Wanted: the toothed piece that turns a robot leg's lifting link. It is fixed to the link's flat side and driven by a pinion.

Datum: the link's pivot. Angles run from the link's long axis, counted through its upper side.

- Pinion: 24 teeth, module 1, 20 degrees, hardened, 8 mm wide, 54 mm from the pivot. As the link moves from 2 degrees below level to its rest at 48 above, the mesh wanders from 242 to 192 degrees. At 199 degrees a tooth of yours is centred.
- Link: a round boss, 12.96 mm, stands out at the pivot. It has an M4 thread at radius 17, 217 degrees, and a 4 mm dowel at radius 15, 0 degrees.
- There is 9 mm of depth beside the link.
- Torque: 15 N m rated, 30 peak.
- At 2 degrees below level your piece must stop the link on a fixed 8 mm boss, whose centre then lies at radius 38.8, 177 degrees.

120 a year, greased, some grit.

A ratio of 3.5 asks for an 84-tooth wheel, but the mesh uses only 50 degrees of it. I keep 66 degrees, 16 teeth, which leaves at least 6 degrees spare at each end.

At 30 N m the teeth carry 30 / 0.042 = 714 N. Over a 6 mm face that is about 280 MPa at the root, and the hard pinion would wear a soft wheel. So it is 42CrMo4, 6 mm thick: blank cut first, teeth hobbed, then hardened.

The bore sits on the link's boss and centres the teeth. The dowel takes the torque with the boss, and the M4 screw holds the piece flat against the link.

One straight edge runs from the 10.5 mm hub radius out to the teeth. It is the stop: it meets the fixed boss at a lever of 36 mm, where the peak torque presses with 30 / 0.036 = 830 N.

A rounded window lightens the web and leaves a rim of about 4 mm under the teeth.

The model, in CadQuery:

```python
"""Sector."""

import math
import cadquery as cq


def sin(degrees):
    return math.sin(math.radians(degrees))


def cos(degrees):
    return math.cos(math.radians(degrees))


def polar(radius, angle, centre=(0, 0)):
    return centre[0] + radius * cos(angle), centre[1] + radius * sin(angle)


CLEAR = {2: 2.4, 2.5: 2.9, 3: 3.4, 4: 4.5}
LINK_ANGLE = 41
BOSS_D = 13
MODULE = 1
WHEEL_TEETH = 84
BACKLASH = 0.08
SECTOR_W = 6
MESH_ANGLE = 240
TOOTH_ANGLE, SECTOR_TEETH = 360 / WHEEL_TEETH, range(-3, 13)
SECTOR_SCREW, SECTOR_DOWEL, DOWEL_D = polar(17, 217), (15, 0), 4
SECTOR_HUB, SECTOR_ENDS = 10.5, [MESH_ANGLE - LINK_ANGLE + (k + e) * TOOTH_ANGLE for k, e in ((SECTOR_TEETH[0], -0.2), (SECTOR_TEETH[-1], 0.2))]
SECTOR_CORNER = MODULE * (WHEEL_TEETH / 2 + 1) + 2


def belt(*wheels):
    """The outline that runs anticlockwise round circles (u, v, radius); a negative radius is a hollow, 0 a corner."""
    runs = []
    for (u, v, r), (p, q, s) in zip(wheels, wheels[1:] + wheels[:1]):
        out = math.degrees(math.atan2(q - v, p - u) - math.acos((r - s) / math.hypot(p - u, q - v)))
        runs.append((polar(r, out, (u, v)), polar(s, out, (p, q))))
    sketch = cq.Workplane("XY").moveTo(*runs[0][0])
    for (_, end), (following, _) in zip(runs, runs[1:] + runs[:1]):
        sketch = sketch.lineTo(*end)
        if math.dist(end, following) > 1e-6:
            sketch = sketch.tangentArcPoint(following, relative=False)
    return sketch.close()


def gear(teeth, phase):
    """Involute teeth, 20 degrees, of which number 0 stands at phase."""
    pitch = MODULE * teeth / 2
    base, root, tip = pitch * cos(20), pitch - 1.25 * MODULE, pitch + MODULE
    roll = lambda r: math.degrees(math.tan(angle := math.acos(min(base / r, 1))) - angle)
    half = lambda r: 90 / teeth - math.degrees(BACKLASH / 4 / pitch) + roll(pitch) - roll(r)
    step = 180 / teeth
    sketch = cq.Workplane("XY").moveTo(*polar(root, phase - step))
    for k in range(teeth):
        middle = phase + k * 360 / teeth
        sketch = (
            sketch.lineTo(*polar(root, middle - half(root)))
            .threePointArc(polar(pitch, middle - half(pitch)), polar(tip, middle - half(tip)))
            .lineTo(*polar(tip, middle + half(tip)))
            .threePointArc(polar(pitch, middle + half(pitch)), polar(root, middle + half(root)))
            .lineTo(*polar(root, middle + step))
        )
    return sketch.close()


def sector_blank():
    """The sector before its teeth are cut. The origin is the link's pivot; x runs along the link, y to its upper side."""
    (first, last), tip = SECTOR_ENDS, MODULE * (WHEEL_TEETH / 2 + 1)
    middle = (first + last) / 2

    corners = [
        (polar(25, first + 12), 3.5),
        (polar(36, first + 8), 3.5),
        (polar(37, middle), 9),
        (polar(36, last - 8), 3.5),
        (polar(25, last - 12), 3.5),
    ]
    window = cq.Workplane("XY").polyline([point for point, _ in corners]).close().extrude(SECTOR_W)
    for point, radius in corners:
        window = window.edges(cq.selectors.NearestToPointSelector((*point, SECTOR_W / 2))).fillet(radius)

    return (
        belt(
            (0, 0, SECTOR_HUB),
            (*polar(SECTOR_CORNER, first), 0),
            (*polar(2 * tip, middle), 0),
            (*polar(SECTOR_CORNER, last), 0),
            (*polar(17, -62), -4.5),
            (*SECTOR_DOWEL, 5),
        )
        .extrude(SECTOR_W)
        .cut(window)
        .pushPoints([(0, 0)]).circle(BOSS_D / 2).cutBlind(SECTOR_W)
        .pushPoints([SECTOR_SCREW]).circle(CLEAR[4] / 2).cutBlind(SECTOR_W)
        .pushPoints([SECTOR_DOWEL]).circle((DOWEL_D + 0.02) / 2).cutBlind(SECTOR_W)
    )


teeth = gear(WHEEL_TEETH, MESH_ANGLE - LINK_ANGLE).extrude(SECTOR_W, combine=False)

result = sector_blank().intersect(teeth)
```
